Needed 50,000 times a year, this body joins a plug-in valve's five base ports to its spool sleeve and holds 1.5 MPa at proof. From the middle of port P on the underside (x lengthwise, y across, z up, in mm), ports lie at x=0, ±7 and ±14 under a 1.5 mm gasket with 1 mm webs, three M3 screws reach the base at (-16.5, 9), (-2.5, -9) and (11.5, 9), and a two-pin plug of 9.6 mm pitch crosses at x=-23. The 39 mm sleeve, 11.4 mm across with six O-rings 12 mm outside, lies centred at z=9.5; a pilot joins at x=-30 with air at z=20.5, a piston's 3.5 mm stem at z=9.5, two coil leads at (y, z)=(-8.1, 28) and M3 screws at (y, z)=(-9, 3.5) and (9, 28.5), an end cover at x=25 with four at y=±9 and those heights, and a 1.6 mm lamp board, its top at z=32, takes an M3 screw at (6, 0) under a cover held by two more at (-9.5, 9) and (14.5, -9). The piston's back and the spool's end breathe through a filter disc, 3.1 mm across and 1.5 mm thick, pressed into the +y side at (x, z)=(-27.2, 9.5).

Five air passages and a bay for the lamp board would take long to mill, so at 50,000 a year the body is die-cast in aluminium A380. Joint faces, bores and threads are then cut, and the pores sealed to hold 1.5 MPa.

The galleries are 4 mm wide, which leaves 3 mm of metal between them. One groove in each web, 1.5 mm wide and 1.2 mm deep, squeezes the gasket by a fifth. Each gallery runs 1.5 mm further past one side of the sleeve, to feed its upper windows.

The sleeve's bore is 11.5 mm. At each gallery it opens to 12.3 mm with 30° ramps, so the 12 mm O-rings slide past without being cut.

A drilling rises from gallery P to a 2.6 mm passage for the pilot. The board's bay is 13 mm deep and would lay this passage open, so a rib up to 24 mm covers it.

The part in build123d (millimetres):

```python
"""Body."""

from collections import namedtuple
from math import radians, tan
from build123d import *

Thread = namedtuple("Thread", "d pitch core")
M3 = Thread(3, 0.5, 2.5)
M3_CLOSE = 3.2
DRILL_POINT = 140
CAST_DRAFT = 2
GASKET_SEAT = 1.2
BASE_H = 30
PLUG_PITCH = 9.6
PLUG_WINDOW_W = 4
BODY_X0, BODY_X1, VALVE_W, VALVE_H = -30, 25, 25, 32
SCREW_Y = 9
SCREW_RISE = 12.5
MOUNT_SCREWS, MOUNT_SEAT = [(-16.5, SCREW_Y), (-2.5, -SCREW_Y), (11.5, SCREW_Y)], 27.5
COVER_SCREWS = [(-9.5, SCREW_Y), (14.5, -SCREW_Y)]
END_SCREWS = [(a * SCREW_Y, b * SCREW_RISE) for a in (-1, 1) for b in (-1, 1)]
PILOT_SCREWS = [END_SCREWS[0], END_SCREWS[3]]
SPOOL_Z, PILOT_Z = 39.5, 50.5
PITCH, GALLERY_W, GALLERY_L, GALLERY_H = 7, 4, 12, 17
GALLERIES = [k * PITCH for k in range(-2, 3)]  # EA, A, P, B, EB
BYPASSES = [-1.5, 1.5, 1.5, 1.5, -1.5]  # each gallery runs on past one side of the sleeve to feed the upper windows
SLEEVE_RINGS = [(k + 0.5) * PITCH for k in range(-3, 3)]
DUCT_AT, DUCT_D = (-8.1, 12), 4.4  # the coil leads' way
BAY_FLOOR, BAY_RIB = 19, 24
WEB_GROOVE = 1.5
PLUG_RING_W = 9
GASKET_RINGS = [((SLEEVE_RINGS[0] - PLUG_RING_W / 2, 0), PLUG_PITCH, PLUG_RING_W),  # middle, straight length, width
                *[((x, bypass / 2), GALLERY_L + abs(bypass) - GALLERY_W, PITCH) for x, bypass in zip(GALLERIES, BYPASSES)]]
BREATHER_X, BREATHER_D, BREATHER_T = -27.2, 3, 1.5
BORE_D = 11.5
SLEEVE_L = 39
RELIEF_D, RELIEF_W, RELIEF_RAMP = 12.3, 3.4, 0.7  # at each gallery: wider than the O-rings, and ramped at 30 degrees
STROKE = 3.5
SPOOL_L = 37
STEM_D = 3.5
SPOOL_X = -STROKE / 2
LAMP_X0 = -25.5
LAMP_X1 = 20.5
LENS_X = -19.5
VENT_D = 1.5
BOARD_T = 1.6
PLUG_X = -23
PLUG_PINS = (-PLUG_PITCH / 2, PLUG_PITCH / 2)
PLUG_HEAD = 3
PLUG_SLEEVE_D = 3
LAMP_BOARD_SCREW = (6, 0)
CUT = Mode.SUBTRACT
Drilling = namedtuple("Drilling", "name at out d depth thread tapped point", defaults=(None, 0, DRILL_POINT))


def tapped(name, at, out, thread, length):
    return Drilling(name, at, out, thread.core, length + round(2 * thread.pitch), thread, length)


BODY_HOLES = [
    *[Drilling("valve screws", (x, y, MOUNT_SEAT), (0, 0, 1), M3_CLOSE, MOUNT_SEAT + 0.5) for x, y in MOUNT_SCREWS],
    *[tapped("lamp cover screws", (x, y, VALVE_H), (0, 0, 1), M3, 6.5) for x, y in COVER_SCREWS],
    tapped("board screw", (*LAMP_BOARD_SCREW, VALVE_H - BOARD_T), (0, 0, 1), M3, 5.5),
    *[Drilling("plug sleeves", (PLUG_X, y, PLUG_HEAD), (0, 0, -1), PLUG_SLEEVE_D + 0.3, BAY_RIB - PLUG_HEAD + 1) for y in PLUG_PINS],
    Drilling("pilot feed", (0, 0, GALLERY_H), (0, 0, -1), 2.5, PILOT_Z - BASE_H - GALLERY_H + 0.5),
    Drilling("pilot passage", (BODY_X0, 0, PILOT_Z - BASE_H), (-1, 0, 0), 2.6, -BODY_X0),
    *[tapped("pilot screws", (BODY_X0, y, VALVE_H / 2 + z), (-1, 0, 0), M3, 6.5) for y, z in PILOT_SCREWS],
    Drilling("stem guide", (BODY_X0, 0, SPOOL_Z - BASE_H), (-1, 0, 0), STEM_D + 0.5, 10),
    Drilling("piston vent", (BODY_X0, 4.5, SPOOL_Z - BASE_H), (-1, 0, 0), VENT_D, BREATHER_X - BODY_X0),
    Drilling("breather seat", (BREATHER_X, VALVE_W / 2 + 0.2, SPOOL_Z - BASE_H), (0, 1, 0), BREATHER_D, BREATHER_T + 0.2, point=180),
    Drilling("vent of the piston's back and the spool's end", (BREATHER_X, VALVE_W / 2, SPOOL_Z - BASE_H), (0, 1, 0), 2, VALVE_W / 2 - 1),
    Drilling("lead duct", (BODY_X0, DUCT_AT[0], VALVE_H / 2 + DUCT_AT[1]), (-1, 0, 0), DUCT_D, 6.5),
    *[tapped("end cover screws", (BODY_X1, y, VALVE_H / 2 + z), (1, 0, 0), M3, 6.8) for y, z in END_SCREWS],
    Drilling("spool clearance", (BODY_X1, 0, SPOOL_Z - BASE_H), (1, 0, 0), 8.5, BODY_X1 - SPOOL_X + SPOOL_L / 2 + 0.35, point=180),
]
SLEEVE_LEAD_IN = Drilling("lead-in for the O-rings", (BODY_X1, 0, SPOOL_Z - BASE_H), (1, 0, 0), RELIEF_D, 0.1, point=60)
SLEEVE_SEAT = Drilling("sleeve bore", (BODY_X1, 0, SPOOL_Z - BASE_H), (1, 0, 0), BORE_D, BODY_X1 + SLEEVE_L / 2, point=180)


def turned(*profile):
    """A solid of revolution about z, from (radius, z) corners."""
    with BuildPart() as solid:
        with BuildSketch(Plane.XZ):
            Polygon(*profile, align=None)
        revolve(axis=Axis.Z)
    return solid.part


def drilled(hole):
    r = hole.d / 2
    mouth = [(r, -hole.tapped), (hole.thread.d / 2, -hole.tapped), (hole.thread.d / 2, 0)] if hole.thread else [(r, 0)]
    return Plane(hole.at, z_dir=hole.out) * turned((0, 0), (0, -hole.depth - r * tan(radians(90 - hole.point / 2))), (r, -hole.depth), *mouth)


def span(x0, x1, y0, y1, mode=Mode.ADD):
    """A rectangle between its edges, in the open sketch."""
    with Locations(((x0 + x1) / 2, (y0 + y1) / 2)):
        Rectangle(abs(x1 - x0), abs(y1 - y0), mode=mode)


def side_notches(screws, width):
    """U-shaped notches from screws out to the nearer side."""
    with BuildSketch() as notches:
        with Locations(*[(x, 1.5 * y) for x, y in screws]):
            SlotCenterToCenter(SCREW_Y, width, rotation=90)
    return notches.sketch


def gasket_web(width):
    """A ring round each gallery and one round the plug; neighbours share a side."""
    with BuildSketch() as web:
        for grow, mode in ((width, Mode.ADD), (-width, CUT)):
            for at, length, across in GASKET_RINGS:
                with Locations(at):
                    SlotCenterToCenter(length, across + grow, rotation=90, mode=mode)
    return web.sketch


def galleries():
    with BuildSketch() as slots:
        for x, bypass in zip(GALLERIES, BYPASSES):
            with Locations((x, bypass / 2)):
                SlotOverall(GALLERY_L + abs(bypass), GALLERY_W, rotation=90)
    return slots.sketch


def plug_outline(width):
    with BuildSketch() as outline:
        SlotCenterToCenter(PLUG_PITCH, width, rotation=90)
    return outline.sketch


def body_casting():
    with BuildPart() as body:
        with BuildSketch():
            span(BODY_X0, BODY_X1, -VALVE_W / 2, VALVE_W / 2)
        extrude(amount=VALVE_H)
        draft(body.faces().filter_by(Axis.Y), Plane.XY.offset(VALVE_H / 2), 0.7)
        extrude(galleries(), GALLERY_H, taper=1.5, mode=CUT)
        extrude(Pos(PLUG_X, 0) * plug_outline(PLUG_WINDOW_W), PLUG_HEAD, taper=CAST_DRAFT, mode=CUT)
        with BuildSketch(Plane.XY.offset(VALVE_H)):  # bay of the lamp board
            span(LAMP_X0 + 0.5, LAMP_X1 - 1.5, -10.7, 10.7)
            span(BODY_X0, COVER_SCREWS[0][0], 6.7, VALVE_W, CUT)
            span(MOUNT_SCREWS[2][0], BODY_X1, 6, VALVE_W, CUT)
            span(COVER_SCREWS[1][0], BODY_X1, -VALVE_W, -6, CUT)
            add(side_notches(MOUNT_SCREWS, 9), mode=CUT)
            add(side_notches(COVER_SCREWS, 6), mode=CUT)
            offset(amount=-1)
            offset(amount=1)
        extrude(amount=BAY_FLOOR - VALVE_H, taper=CAST_DRAFT, mode=CUT)
        with BuildSketch(Plane.XY.offset(BAY_FLOOR)):  # rib over the pilot passage
            span(BODY_X0 + 1, BODY_X1 - 1, -3.2, 3.2)
            span(BODY_X0 + 1, PLUG_X + 3.2, -8, 7)
            for x, y in MOUNT_SCREWS:
                span(x - 3.5, x + 3.5, 0, y)
            span(PLUG_X, MOUNT_SCREWS[0][0], 0, 7)
        extrude(amount=BAY_RIB - BAY_FLOOR, taper=CAST_DRAFT)
        with BuildSketch(Plane.XY.offset(BAY_FLOOR)):  # posts under the board
            with Locations(LAMP_BOARD_SCREW):
                Circle(3.6)
            with Locations((LENS_X + 1, 0)):
                Circle(1.8)
        extrude(amount=VALVE_H - BOARD_T - BAY_FLOOR, taper=CAST_DRAFT)
        with BuildSketch(Plane.XY.offset(MOUNT_SEAT)):
            add(side_notches(MOUNT_SCREWS, 6.4))
        extrude(amount=VALVE_H - MOUNT_SEAT, taper=-CAST_DRAFT, mode=CUT)
        with BuildSketch(Plane.YZ.offset(BODY_X1)):  # cored under the end cover
            with Locations((-8, 20), (8, 20)):
                RectangleRounded(5, 6.5, 1.5)
        extrude(amount=-4, taper=3, mode=CUT)
        with Locations((BODY_X0 + 2.2, 0, VALVE_H), (BODY_X1 - 2.2, 0, VALVE_H)):  # fields of the end letters
            Box(2.6, 6, 0.4, mode=CUT)
    return body.part


def along(x, z, y=0, way=1):
    """A place whose own z runs along the spool."""
    return Plane((x, y, z), (0, way, 0), (way, 0, 0)).location


flat, foot = RELIEF_W / 2, RELIEF_W / 2 + 2 * RELIEF_RAMP
with BuildPart() as body:
    add(body_casting())
    extrude(gasket_web(WEB_GROOVE), GASKET_SEAT, mode=CUT)
    with Locations(*[along(x, SPOOL_Z - BASE_H) for x in GALLERIES]):
        add(turned((0, -foot), (BORE_D - RELIEF_D / 2, -foot), (RELIEF_D / 2, -flat), (RELIEF_D / 2, flat), (BORE_D - RELIEF_D / 2, foot), (0, foot)), mode=CUT)
    for hole in (SLEEVE_SEAT, SLEEVE_LEAD_IN, *BODY_HOLES):
        add(drilled(hole), mode=CUT)

result = body.part
```
